One skid goes under each of a quadcopter's four motors, 4,800 a year. The craft weighs 720 g and lands on grass and concrete.

Take the motor's axis as datum, x outward along the arm, z from the arm's flat underside. The arm is 5.5 mm thick; its end reaches x = 18 and is 23 mm wide, with a 5.5 mm hole through it at x = 12. The motor's four screws pass through skid and arm from below. They are M3 x 10 with collar heads, 6.9 mm across and 1.65 mm high, at 45° to the arm, 16 to 19 mm apart across the centre. They should enter the motor by 3 mm. Each clamps with about 500 N, for good, beside a warm motor.

The frame's lowest screws reach 4.2 mm below the arm's underside. They and the motor screws have to stay off the ground.

The screw length settles the plate: 10 − 5.5 − 3 leaves 1.5 mm under the heads. Slots like the motor's pattern take screws from 16 to 19 mm apart. A collar then bears on roughly 24 mm² beside its slot, about 21 MPa. A soft plastic would creep under that and let the motor come loose, so the skid is glass-filled nylon, PA6-GF30. At 4,800 a year a mould pays.

The sole lies 8 mm below the arm, which keeps the frame's lowest screws 3.8 mm off a flat floor. A round foot under the arm's end, at x = 12, takes the landing. It tapers from 9 to 7.5 mm and passes the screw heads by about 0.5 mm. A 4 mm core keeps its walls thin. A 2 mm keel slopes from the foot back between the heads and braces it.

Everything stands on one side of the plate, with 2° of draft on keel and core, so the other half of the mould is flat.

The part in FreeCAD (millimetres):

```python
"""Skid. A plate under the motor pad, slotted like it, with a keel that runs out into a round foot under the tip."""

import math

import FreeCAD as App
import Part
from FreeCAD import Vector

SKID_H = 8
M3_HOLE = 3.2
MOTOR_CIRCLES = 16, 19  # the standard 16 x 16 and 16 x 19 motor patterns
TIP_HOLE_AT = 12
SKID = [(-9.5, 9.5, 2), (-7, 11.3, 3), (-0.5, 9, 10), (7, 10.4, 5), (17.8, 3, 4.4)]
SKID_T = 1.5  # leaves 3 of thread in the motor, short of its windings; without a skid the screws are M3 x 8
FOOT_D, SOLE_D, FOOT_CORE_D, KEEL_W, KEEL_FROM, DRAFT = 9, 7.5, 4, 2, -8, 2


def shape(corners):
    """The face inside straight lines from corner to corner, each corner rounded by its radius."""
    arcs = []
    for i, (x, y, r) in enumerate(corners):
        corner = Vector(x, y, 0)
        before = (Vector(*corners[i - 1][:2], 0) - corner).normalize()
        after = (Vector(*corners[(i + 1) % len(corners)][:2], 0) - corner).normalize()
        half = before.getAngle(after) / 2
        reach = r / math.tan(half)
        middle = corner + (before + after).normalize() * (r / math.sin(half) - r)
        arcs.append((corner + before * reach, middle, corner + after * reach))
    edges = []
    for i, (start, middle, end) in enumerate(arcs):
        edges.append(Part.Arc(start, middle, end).toShape())
        edges.append(Part.LineSegment(end, arcs[(i + 1) % len(arcs)][0]).toShape())
    return Part.Face(Part.Wire(edges))


def motor_slots():
    """Four radial slots from the small motor pattern to the large one."""
    r = M3_HOLE / 2
    near, far = MOTOR_CIRCLES[0] / 2, MOTOR_CIRCLES[1] / 2
    slot = Part.Face(Part.Wire([
        Part.LineSegment(Vector(near, -r, 0), Vector(far, -r, 0)).toShape(),
        Part.Arc(Vector(far, -r, 0), Vector(far + r, 0, 0), Vector(far, r, 0)).toShape(),
        Part.LineSegment(Vector(far, r, 0), Vector(near, r, 0)).toShape(),
        Part.Arc(Vector(near, r, 0), Vector(near - r, 0, 0), Vector(near, -r, 0)).toShape(),
    ]))
    return [slot.rotated(Vector(0, 0, 0), Vector(0, 0, 1), angle) for angle in (45, 135, 225, 315)]


def keel_section(z, inset):
    """The keel's rectangle at height z, drawn in by inset on every side."""
    x1, x2, y = KEEL_FROM + inset, TIP_HOLE_AT - inset, KEEL_W / 2 - inset
    return Part.makePolygon([Vector(x1, -y, z), Vector(x2, -y, z), Vector(x2, y, z), Vector(x1, y, z), Vector(x1, -y, z)])


plate = shape(SKID + [(x, -y, r) for x, y, r in reversed(SKID)]).extrude(Vector(0, 0, -SKID_T))
plate = plate.cut([slot.extrude(Vector(0, 0, -SKID_T)) for slot in motor_slots()])

drawn_in = (SKID_H - SKID_T) * math.tan(math.radians(DRAFT))
keel = Part.makeLoft([keel_section(-SKID_T, 0), keel_section(-SKID_H, drawn_in)], True, True)
side = Part.Face(Part.makePolygon([
    Vector(KEEL_FROM, -KEEL_W, -SKID_T),
    Vector(TIP_HOLE_AT - SOLE_D / 2, -KEEL_W, -SKID_H),
    Vector(TIP_HOLE_AT, -KEEL_W, -SKID_H),
    Vector(TIP_HOLE_AT, -KEEL_W, -SKID_T),
    Vector(KEEL_FROM, -KEEL_W, -SKID_T),
]))
keel = keel.common(side.extrude(Vector(0, 2 * KEEL_W, 0)))
part = plate.fuse(keel).removeSplitter()

# The foot is cored from its sole
sole = Vector(TIP_HOLE_AT, 0, -SKID_H)
foot = Part.makeCone(SOLE_D / 2, FOOT_D / 2, SKID_H - SKID_T, sole)
core = Part.makeCone(FOOT_CORE_D / 2, FOOT_CORE_D / 2 - drawn_in, SKID_H - SKID_T, sole)
part = part.fuse(foot).removeSplitter().cut(core)

result = part.removeSplitter()
Part.show(result)
```
